The electrics and air valve of a bench-top heat sealer, about 1 kg in all, are built up on the bench and then lowered into the cabinet as one unit. Design what carries them, for 300 machines a year. Positions (x, y) are from the middle of the cabinet floor, x to the right, y to the rear.

- Supports: four M4 threaded standoffs at (±100, ±99), their tops 7.7 mm above the floor.
- Two bars on the floor, at x = ±117 to ±147, come within 1.4 mm of the standoffs' top level.
- Way in: from above, through an opening 216 mm from front to rear. The cabinet is 311 mm wide inside.
- M4 screws: heat sink at (-126, -85) and (-126, -15); device rail at (32, -22) and (122, -22).
- M3 screws: valve at (-48, 2) and (-48, 18); cable saddles at (-39, -98), (6, -98), (67, -98), (122, 76), (63, 44) and (34, 70).
- Once it is in, nobody can reach underneath.
- Dry, indoors.

Everything has to be screwed on from above, and nuts underneath are ruled out: the heat sink's screws and one rail screw lie over the floor bars, where 1.4 mm is left and an M4 nut needs 3.2 mm. So the plate itself is tapped.

That sets its thickness. Steel of 4.76 mm gives an M4 screw 4.76 / 0.7 = 6.8 turns of thread. In 2 mm sheet it would have fewer than three.

The outline is 300 x 212 mm. It passes the 216 mm opening with 2 mm to spare at front and rear, so the finished unit goes straight down without tilting, and it clears the cabinet's sides by 5 mm. The corners have a 5 mm radius.

Four 4.5 mm holes lie over the standoffs. Four M4 and eight M3 threads take the heat sink, rail, valve and saddles. The flat blank is laser cut, its threaded holes are drilled and tapped in a jig, and it is zinc plated against rust. It needs no bends.

CAD program (CadQuery, mm):

```python
"""Mounting plate."""

import cadquery as cq

CLEAR = {3: 3.4, 4: 4.5, 5: 5.5, 6: 6.6, 8: 9, 10: 11}
SIDES = (-1, 1)
PLATE_L, PLATE_W, PLATE_T, PLATE_R = 300, 212, 4.76, 5  # thick enough to tap M4
STANDOFF_SPOTS = [(i * 100, j * 99) for i in SIDES for j in SIDES]
SINK_AT = (-101, -50)
SINK_HOLES = [(-25, s * 35) for s in SIDES]
VALVE_AT = (-39, 10)
VALVE_HOLES = [(-8, -9), (8, -9)]
RAIL_X = 77
RAIL_Y = -22
RAIL_SCREW_XS = (-45, 45)
PLATE_SADDLES = [(-39, -98, 0), (6, -98, 0), (67, -98, 0), (122, 76, 90), (63, 44, 0), (34, 70, 270)]
VALVE_SCREW_SPOTS = [(VALVE_AT[0] + y, VALVE_AT[1] - x) for x, y in VALVE_HOLES]
SINK_SCREW_SPOTS = [(SINK_AT[0] + x, SINK_AT[1] + y) for x, y in SINK_HOLES]
RAIL_SCREW_SPOTS = [(RAIL_X + x, RAIL_Y) for x in RAIL_SCREW_XS]
PLATE_THREADS = {4: SINK_SCREW_SPOTS + RAIL_SCREW_SPOTS, 3: VALVE_SCREW_SPOTS + [(x, y) for x, y, _ in PLATE_SADDLES]}

plate = (
    cq.Workplane("XY")
    .box(PLATE_L, PLATE_W, PLATE_T, centered=(True, True, False))
    .edges("|Z")
    .fillet(PLATE_R)
    .faces(">Z")
    .workplane(origin=(0, 0, PLATE_T))
    .pushPoints(STANDOFF_SPOTS)
    .hole(CLEAR[4])
)
for d, spots in PLATE_THREADS.items():
    plate = plate.faces(">Z").workplane(origin=(0, 0, PLATE_T)).pushPoints(spots).hole(d)

result = plate
```
